A robot's turret is turned by a gear that must slip at 42 Nm when the arm is knocked. This hub joins gear and turret. Heights are from the upper face of the magnetic ring named below; up is positive.

- Above: the turret's spigot, 36 mm diameter and 10 mm long, below a 54 mm shaft end at height 12 with six M4 threads on a 45.5 mm circle.
- Gear: 74 mm bore, turning on the hub only when it slips, up to height 12. It needs a true axis, as its pinion has fixed centres.
- Lower lining: 74.5 × 94 × 1.5 mm, under the gear from height 4.
- Six M3 screws on a 66 mm circle press the stack from above with 1,260 N in all.
- Below: a magnetic ring, 66.1 × 84 × 2.5 mm, must show the turret's angle even after a slip.
- Dry, inside the hull. One a year.

Every face here is round about one axis, so the hub is turned from 6061. The gear's seat and the 36 mm bore are cut in one chucking, because any error between them would shift the gear against its pinion.

From below, a 66 mm register 2 mm high centres the magnetic ring. The ring sits on this piece and not on the gear, so a slip does not falsify the angle. Then comes a 94 mm flange, 4 mm thick, under the lining; 1,260 N over its area is only 0.5 MPa. Above it the seat is 73.94 mm across, which leaves the gear 0.06 mm to turn.

Six 4.5 mm holes take the M4 screws, which clamp the hub to the turret. At 42 Nm each carries about 310 N, by friction. The M3 threads are 9.5 mm deep, three diameters, as they are cut in aluminium. They leave 2.5 mm of wall to the gear's seat.

The model, in CadQuery:

```python
"""Clutch hub. Carries the yaw gear and the angle sensor's ring, so the angle stays true when the gear slips."""

import cadquery as cq

GEAR_PILOT_D = 36
GEAR_PCD = 45.5
CLUTCH_D = 94
CLUTCH_SEAT_D = 74
CLUTCH_FLANGE_T = 4
CLUTCH_PCD = 66
GEAR_W = 12
MAGNET = (66.1, 84, 2.5)
PITCH = {3: 0.5, 4: 0.7, 5: 0.8, 6: 1, 8: 1.25, 10: 1.5}  # ISO coarse threads
CLEAR = {3: 3.4, 4: 4.5, 5: 5.5, 6: 6.6, 8: 9, 12: 13}
CLUTCH_THREAD_L = 9.5


def blind_thread(points, size, depth):
    return points.cboreHole(size - PITCH[size], size, depth, depth + 3 * PITCH[size])


# Half section (r, z)
CLUTCH_HUB = [
    (GEAR_PILOT_D / 2, -2),
    ((MAGNET[0] - 0.1) / 2, -2),
    ((MAGNET[0] - 0.1) / 2, 0),
    (CLUTCH_D / 2, 0),
    (CLUTCH_D / 2, CLUTCH_FLANGE_T),
    ((CLUTCH_SEAT_D - 0.06) / 2, CLUTCH_FLANGE_T),
    ((CLUTCH_SEAT_D - 0.06) / 2, GEAR_W),
    (GEAR_PILOT_D / 2, GEAR_W),
]

hub = cq.Workplane("XZ").polyline(CLUTCH_HUB).close().revolve(360, (0, 0), (0, 1))

# Sharp edges: both end faces, then the flange's rim
hub = hub.faces("<Z or >Z").edges().chamfer(0.5)
hub = hub.edges("%CIRCLE").edges(cq.selectors.RadiusNthSelector(-1)).chamfer(0.5)

hub = (
    hub.faces(">Z").workplane(origin=(0, 0, GEAR_W))
    .polarArray(GEAR_PCD / 2, 30, 360, 6)
    .hole(CLEAR[4])
)
hub = blind_thread(
    hub.faces(">Z").workplane(origin=(0, 0, GEAR_W)).polarArray(CLUTCH_PCD / 2, 0, 360, 6),
    3,
    CLUTCH_THREAD_L,
)

result = hub
```
